- Needed: 5,000 a year, one for each camera quadcopter.
- Job: holds the radio receiver's aerial on a finished front arm. It goes on by hand, from the front, without tools, and mustn't creep along the arm.
- Arm: flat metal bar, 26 mm wide and 7.5 mm thick, with 0.6 mm chamfers. A 3.2 mm hole in the middle of its top face is the datum. The arm keeps its full width to 5 mm outboard of the datum, then tapers; from 7 mm inboard, the frame's plates cover it above and below.
- Aerial: 2 g. Its tube, 4.5 mm across, lies parallel to the arm above the front edge, from 7.5 mm inboard to 19.5 mm outboard of the datum. A cross rod, 2.4 mm thick and 56 mm long, sits 18 mm outboard.
- Two cable ties, 2.5 and 3.6 mm wide, hold the tube 8.5 and 14.5 mm outboard.
- Surroundings: propeller wash, vibration, outdoor air.

A C-shaped clip can be pushed over the arm from the front and needs no screw. Its jaws are 2.5 mm thick and 26.5 mm long inside, with 1.3 mm barbs that close behind the arm. The mouth between the barbs is 5.15 mm, so each jaw bends by about 1.2 mm to let the arm in. That strains it by 1.5 × 2.5 × 1.2 / 26.5², about 0.6 %, which is easy for PA6.

Friction alone wouldn't stop it from creeping. A 3 mm pip under the upper jaw drops 0.8 mm into the arm's hole. On its way there it lifts the jaw by up to 0.55 mm, halfway along, which strains it by about 1.2 %; PA6 stands that too.

The tube rests on a saddle, 5 mm wide and 2 mm thick, which runs 17 mm outboard and ends where the cross rod begins. It stands 4 mm above the arm, so both ties pass underneath. The clip itself is only 9 mm wide.

The section is drawn out from the middle plane with 0.6 degrees of draft, so a plain two-plate mould parts there and needs no slide.

The model, in FreeCAD:

```python
"""Arm clip. Snaps over the arm from the front, and carries the receiver's dipole on a saddle. The origin is on the arm's top."""

import math

import FreeCAD as App
import Part
from FreeCAD import Vector

ARM_T = 7.5
LEAST_DRAFT = 0.6  # of the mouldings
ROOT_W = 26
CLIP_W = 9
CLIP_T = 2.5
CLIP_BARB = 1.3
CLIP_PLAY = 0.25
CLIP_PIP = (3, 2.4, 0.8)  # it drops into a hole of the arm
SADDLE_SIZE, SADDLE_Y, SADDLE_Z = (17, 5, 2), -ROOT_W / 2 - CLIP_PLAY, 4


def drafted(points, length, angle, rounded=(), radius=0):
    """The polygon through the (y, z) points, counterclockwise, drawn out along x with draft; the rounded points are square corners."""
    axis = Vector(1, 0, 0)
    inset = length * math.tan(math.radians(angle))
    corners = [Vector(0, y, z) for y, z in points]
    # the normals of the sides point into the material
    normals = [axis.cross(q - p).normalize() for p, q in zip(corners, corners[1:] + corners[:1])]
    faces, rails = [], []
    for i, corner in enumerate(corners):
        n1, n2 = normals[i - 1], normals[i]
        miter = (n1 + n2) * (1 / (1 + n1.dot(n2)))
        if points[i] in rounded:
            turn = 1 if n1.cross(n2).x > 0 else -1  # -1 at an inner corner
            r = turn * radius
            centre = corner + miter * r
            ends = [(centre - n * r, centre - n * (r - inset) + axis * length) for n in (n1, n2)]
            faces.append(Part.LineSegment(*ends[0]).toShape().revolve(centre, axis * turn, 90))
        else:
            ends = [(corner, corner + miter * inset + axis * length)] * 2
        rails.append(ends)
    for i in range(len(rails)):
        a, b = rails[i - 1][1], rails[i][0]
        faces.append(Part.Face(Part.makePolygon([a[0], b[0], b[1], a[1], a[0]])))
    caps = []
    for x in (0, length):
        edges = [e for f in faces for e in f.Edges if abs(e.CenterOfMass.x - x) < 1e-5]
        caps.append(Part.Face(Part.Wire(Part.sortEdges(edges)[0])).copy())
    solid = Part.makeSolid(Part.Shell(faces + caps))
    if solid.Volume < 0:
        solid.reverse()
    return solid


front, back, low = -ROOT_W / 2 - CLIP_PLAY, ROOT_W / 2 + CLIP_PLAY, -ARM_T - CLIP_PLAY
end, shoulder, top = back + 3 * CLIP_BARB, SADDLE_Y + SADDLE_SIZE[1] / 2, SADDLE_Z + SADDLE_SIZE[2]
saddle = [(shoulder, SADDLE_Z), (shoulder, top), (front - CLIP_T, top)]
section = [(front - CLIP_T, low - CLIP_T), (end, low - CLIP_T), (end, low), (back, low + CLIP_BARB), (back, low), (front, low), (front, 0), (back, 0), (back, -CLIP_BARB),
           (end, 0), (end, CLIP_T), (front, CLIP_T), (front, SADDLE_Z), *saddle]
rounded = [(y, z) for y, z in section if y < shoulder - 1 and z < CLIP_T + 0.1]

half = drafted(section, CLIP_W / 2, LEAST_DRAFT, rounded, 0.6)
part = half.fuse(half.mirror(Vector(0, 0, 0), Vector(1, 0, 0)))
part = part.fuse(drafted([*saddle, (front - CLIP_T, SADDLE_Z)], SADDLE_SIZE[0], LEAST_DRAFT))
pip = Part.makeCone(CLIP_PIP[1] / 2, CLIP_PIP[0] / 2, CLIP_PIP[2] + 0.1, Vector(0, 0, -CLIP_PIP[2]))

result = part.fuse(pip).removeSplitter()
Part.show(result)
```
